Job: cover the outside, front and back of a small humanoid's right upper arm, above all the elbow's belt drive. The inner side may stay open. Quantity: 5 a year. Indoor use, light knocks.

Datum: the point on the shoulder's roll axis, which runs fore and aft, that lies 10 mm behind the elbow axis. Sizes are outward, back and down from it.

- Arm plate: outer face 21 out, 4 mm thick, with 3.4 mm holes 5 back, at 60 and 146 down. A driver reaches them from the inner side.
- Elbow axis: sideways, 240 down and 10 ahead.
- Belt drive: reaches 36 out. Its big pulley, 41 mm across, is on the elbow axis; the small one, 15 mm across, is 190 down and 4.5 back.
- Forearm: its front begins 31 mm below the elbow axis, 27 mm ahead of it, and further down is 32 mm ahead. It folds forward by 120°.
- Shoulder cap: its edge runs from 25 inward and 4 up to 22 outward and 58 up. The arm lifts sideways by 90° beneath it.

The pulleys set the width: at the small one the cover's inside stays about 2 mm clear of the belt drive. From there it follows the arm as a smooth 2 mm skin.

Both ends are shaped by their neighbours. The top slopes up toward the outside at 40°, roughly along the shoulder cap's edge, and its corner still passes about 6 mm under the cap when the arm lifts. At the front the lower end is cut away from 205 mm down, rising forward at 40°, where the folding forearm comes up. The outside still reaches down to the elbow axis, over most of the big pulley's upper half. The skin alone would leave the lower half bare, and both places where the belt runs onto this pulley, about 230 and 241 mm down, where a finger can be nipped. So the cover has a belt guard on its inside: a 2 mm wall that begins 24 mm out, 3 mm off the arm plate, and runs round both pulleys 2 mm off them, closed by a 2 mm face with its inside 37.5 mm out. At the small pulley it runs into the skin. It still clears the folded forearm by about 2 mm. Its lower end, 24 mm below the elbow axis, reaches into the forearm's open top, so the cover goes on before the forearm's shell and comes off after it.

The top edge is bevelled and turned in to 7 mm deep, which stiffens the open end and hides the thin wall.

Two 10 mm posts stand on the arm plate and take heat-set M3 inserts. The screws come from the inner side, so none shows outside.

The turned-in edge and the gap between the guard's face and the skin would each need a slide in a mould; the posts point out of the open inner side and would not. Printed in PA12 powder, none of them costs anything extra.

The part in build123d (millimetres):

```python
"""Upper arm cover right, drawn as the left one and mirrored at the end.

x: to the robot's left, y: to its back, z: up from the floor. The brief's datum is at (-159, 0, 972), and at (159, 0, 972) until the mirroring.
"""

import math
from bisect import bisect
from functools import cache
from itertools import accumulate
from build123d import *

ARM_X = 159
WALL = 2
RIM, RIM_WALL = 9, 3  # a rolled edge turns in so far unless told otherwise (here 7); its wall, measured square to the sloping end
UPPER_ARM = [(725, 122, 208, -34, 40, 2.8), (785, 122, 199, -34, 38, 2.8), (830, 122, 191, -34, 34, 2.8), (890, 122, 192, -36, 35, 2.8),
             (945, 122, 196, -37, 36, 2.8), (980, 122, 194, -36, 35, 2.8)]
UPPER_ARM_FRONT = [(144, 990, 0), (143, 822, 20), (172, 776, 100), (203, 733, 3), (225, 733, 0), (225, 990, 0)]
UPPER_ARM_TOP = (938, (0.84, 0), 8, 5)  # a bevelled end: height of its middle, its rise along x and y, length and depth of the bevel
ELBOW_ROOM = [(-22, 700, 0), (-16, 767, 12), (-60, 804, 0), (-60, 700, 0)]
PULLEYS = [(-10, 732, 20.3), (4.5, 782.4, 7.6)]  # of the elbow's belt drive: y, z and radius over the flanges
GUARD, GUARD_GAP = (183, 196.5), 2  # the belt guard: x where its wall begins, x of its face's inside; its distance from the pulleys
GUARD_JOINT = 775  # above this height the guard ends in the middle of the skin's wall
INSERT_HOLE, INSERT_LONG = 4, 6  # heat-set inserts M3
POST = 10  # diameter of the posts
ARM_PLATE = 4
SPINE_HALF = 17
ARM_OUTER = ARM_X + SPINE_HALF
ARM_POSTS = [(5, 826), (5, 912)]
UP = (Align.CENTER, Align.CENTER, Align.MIN)
FRONT = Plane.XZ  # sketches in x and z
SIDE = Plane.YZ  # sketches in y and z
FAR = 250  # through everything


def outline(corners, grow=0):
    """A face from corners (u, v, radius), made larger all round by grow. A radius that has no room is taken as large as fits."""
    if sum(a[0] * b[1] - a[1] * b[0] for a, b in zip(corners, corners[1:] + corners[:1])) < 0:
        corners = corners[::-1]
    count, points = len(corners), [Vector(c[:2]) for c in corners]
    ways = [(points[(k + 1) % count] - points[k]).normalized() for k in range(count)]
    turns = [math.atan2(ways[k - 1].cross(ways[k]).Z, ways[k - 1].dot(ways[k])) for k in range(count)]
    legs = [c[2] * abs(math.tan(t / 2)) for c, t in zip(corners, turns)]
    room = [min(1, (points[(k + 1) % count] - points[k]).length / (legs[k] + legs[(k + 1) % count] + 1e-9)) for k in range(count)]
    ends = []
    for k, (point, turn) in enumerate(zip(points, turns)):
        before, after, lean = ways[k - 1], ways[k], math.tan(turn / 2)
        point += (Vector(before.Y, -before.X) + before * lean) * grow
        leg = max(legs[k] * min(room[k - 1], room[k]) + grow * lean, 0) if legs[k] else 0
        ends.append((point - before * leg, before, point + after * leg))
    edges = []
    for (start, way, end), (following, _, _) in zip(ends, ends[1:] + ends[:1]):
        if (end - start).length > 1e-5:
            edges.append(Edge.make_tangent_arc(start, way, end))
        if (following - end).length > 1e-5:
            edges.append(Edge.make_line(end, following))
    return Face(Wire(edges))


def section(z, x0, x1, y0, y1, n, tilt=(0, 0)):
    """One closed curve at height z: a superellipse through 24 evenly spaced points. tilt: its rise for each millimetre of x and of y."""
    power = lambda c: math.copysign(abs(c) ** (2 / n), c)
    turns = [math.pi * (1 + k / 360) for k in range(721)]
    fine = [Vector((x0 + x1 + (x1 - x0) * power(math.cos(t))) / 2, (y0 + y1 + (y1 - y0) * power(math.sin(t))) / 2, z) for t in turns]
    run = [0, *accumulate((b - a).length for a, b in zip(fine, fine[1:]))]
    spots = [(bisect(run, s := run[-1] * k / 24) - 1, s) for k in range(24)]
    points = [fine[i] + (fine[i + 1] - fine[i]) * ((s - run[i]) / (run[i + 1] - run[i])) for i, s in spots]
    points = [point + Vector(0, 0, Vector(tilt).dot(point - Vector(x0 + x1, y0 + y1) / 2)) for point in points]
    return Wire([Edge.make_spline(points, periodic=True, parameters=list(range(25)))])


def even(rows, count=14):
    """Rows at even steps, on curves that pass through the given ones without overshoot; each with the rate at which it changes."""
    steps = [math.hypot(b[0] - a[0], max(abs(v - u) for u, v in zip(a[1:5], b[1:5]))) for a, b in zip(rows, rows[1:])]
    rates = [[(v - u) / h for u, v in zip(a, b)] for a, b, h in zip(rows, rows[1:], steps)]
    slopes = [rates[0], *([2 * p * q / (p + q) if p * q > 0 else 0 for p, q in zip(a, b)] for a, b in zip(rates, rates[1:])), rates[-1]]
    out = []
    for i in range(count):
        s, k = i * sum(steps) / (count - 1), 0
        while k < len(steps) - 1 and s > steps[k]:
            s, k = s - steps[k], k + 1
        t, h, ends = s / steps[k], steps[k], list(zip(rows[k], rows[k + 1], slopes[k], slopes[k + 1]))
        row = [(1 + 2 * t) * (1 - t) ** 2 * a + t * (1 - t) ** 2 * h * p + t * t * (3 - 2 * t) * b + t * t * (t - 1) * h * q for a, b, p, q in ends]
        rate = [6 * t * (1 - t) * (b - a) / h + (1 - t) * (1 - 3 * t) * p + t * (3 * t - 2) * q for a, b, p, q in ends]
        out.append((row, rate))
    return out


def skin(rows, inset=0, dome=False):
    """The smooth body through the rows. With inset: the room inside it, which runs past the ends unless the top is a dome."""
    wires, laid = [], even(rows)
    for k, (row, rate) in enumerate(laid):
        spread = (rate[2] - rate[1] + rate[4] - rate[3]) / 4
        length = math.hypot(rate[0], spread)
        if dome:
            z, sides = row[0] + inset * spread / length, [inset * rate[0] / length] * 4
        else:
            z, sides = row[0], [inset * math.hypot(1, r / rate[0]) for r in rate[1:5]]
        z += inset / 4 * ((k == len(laid) - 1 and not dome) - (k == 0))
        wires.append(section(z, *(v + way * d for v, way, d in zip(row[1:5], (1, -1, 1, -1), sides)), row[5]))
    return Solid.make_loft(wires)


def row_at(rows, z):
    return min((row for row, _ in even(rows, 100)), key=lambda row: abs(row[0] - z))


def bevelled_end(rows, end, grow=0):
    """A cutter that takes off the end of a skin, and bevels it all round."""
    z, tilt, long, deep = end
    _, x0, x1, y0, y1, n = row_at(rows, z - long)
    level = lambda k: z + (k - 1) * long - math.copysign(grow * math.hypot(1, *tilt), long)
    steps = [(level(1), deep), (level(-1), -deep), (level(16), -2 * deep)]  # from the end down the bevel, and out round all that lies beyond
    return Solid.make_loft([section(high, x1 - inset, x0 + inset, y1 - inset, y0 + inset, n, tilt) for high, inset in steps], ruled=True)


def rimmed(rows, cutters, rim=RIM, dome=False):
    """The wall of a skin, opened by cutters, with a rolled edge at each; cutters(grow) gives them, larger by so much."""
    shell, room = skin(rows, 0, dome), skin(rows, WALL, dome)
    for cutter, behind in zip(cutters(0), cutters(RIM_WALL)):
        shell, room = shell.cut(cutter), room.cut(behind)
    return shell.cut(room).cut(skin(rows, rim, dome))


def largest(shape):
    """The shell itself, without what a trim has cut loose."""
    return max(shape.solids(), key=lambda solid: solid.volume)


def hull(first, second):
    """The face round two circles (u, v, radius)."""
    a, b = Vector(first[:2]), Vector(second[:2])
    way = (b - a).normalized()
    angle = math.degrees(math.acos((first[2] - second[2]) / (b - a).length))
    left, right = way.rotate(Axis.Z, angle), way.rotate(Axis.Z, -angle)
    return Face(Wire([Edge.make_three_point_arc(a + left * first[2], a - way * first[2], a + right * first[2]), Edge.make_line(a + right * first[2], b + right * second[2]),
                      Edge.make_three_point_arc(b + right * second[2], b + way * second[2], b + left * second[2]), Edge.make_line(b + left * second[2], a + left * first[2])]))


def drill(d, depth, points, way=(0, 0, -1), lead=0):
    """Holes from the points along the way, with a lead-in if one is given."""
    with Locations(*[Plane(point, z_dir=Vector(way)).location for point in points]):
        Cylinder(d / 2, depth, align=UP, mode=Mode.SUBTRACT)
        if lead:
            Cone(d / 2 + lead, d / 2, lead, align=UP, mode=Mode.SUBTRACT)


def trim(plane, corners, mode=Mode.INTERSECT, start=-FAR, end=FAR):
    """Keeps what lies inside the outline, seen square to the plane, or takes it away."""
    extrude(plane.offset(start).location * outline(corners), amount=end - start, dir=plane.z_dir, mode=mode)


def inside(rows, shapes, dome=False):
    """Adds ribs or posts that end in the middle of the shell's wall."""
    core = skin(rows, WALL / 2, dome)
    add([largest(shape & core) for shape in shapes])


def rods(points, way, long=FAR):
    return [Solid.make_cylinder(POST / 2, long, Plane(point, z_dir=way)) for point in points]


def insert_holes(points, way):
    drill(INSERT_HOLE, INSERT_LONG + 3, points, way)


def posts(rows, points, way, dome=False):
    """Posts from the frame to the wall, with holes for inserts; their screws come from inside."""
    inside(rows, rods(points, way), dome)
    insert_holes(points, way)


ARM_INSERTS = [(ARM_OUTER + ARM_PLATE, y, z) for y, z in ARM_POSTS]


def belt_guard():
    """A cup over the elbow's pulleys and belt, open toward the arm plate; it hangs from the skin at the small pulley."""
    start, face = GUARD
    cup, room = [Solid.extrude(SIDE.offset(start).location * hull(*[(y, z, r + gap) for y, z, r in PULLEYS]), (end - start, 0, 0))
                 for gap, end in ((GUARD_GAP + WALL, face + WALL), (GUARD_GAP, face))]
    outside = Solid.make_box(FAR, FAR, FAR, Plane((ARM_X, -FAR / 2, GUARD_JOINT))).cut(skin(UPPER_ARM, WALL / 2))
    return cup.cut(room).cut(outside)


@cache
def make_upper_arm_cover_left():
    with BuildPart() as shell:
        add(rimmed(UPPER_ARM, lambda grow: [bevelled_end(UPPER_ARM, UPPER_ARM_TOP, grow)], rim=7))
        trim(FRONT, UPPER_ARM_FRONT)
        trim(SIDE, ELBOW_ROOM, Mode.SUBTRACT)
        add(belt_guard())
        posts(UPPER_ARM, ARM_INSERTS, (1, 0, 0))
    return shell.part


shape = make_upper_arm_cover_left()

with BuildPart() as part:
    add(mirror(shape, Plane.YZ, mode=Mode.PRIVATE))

result = part.part
```
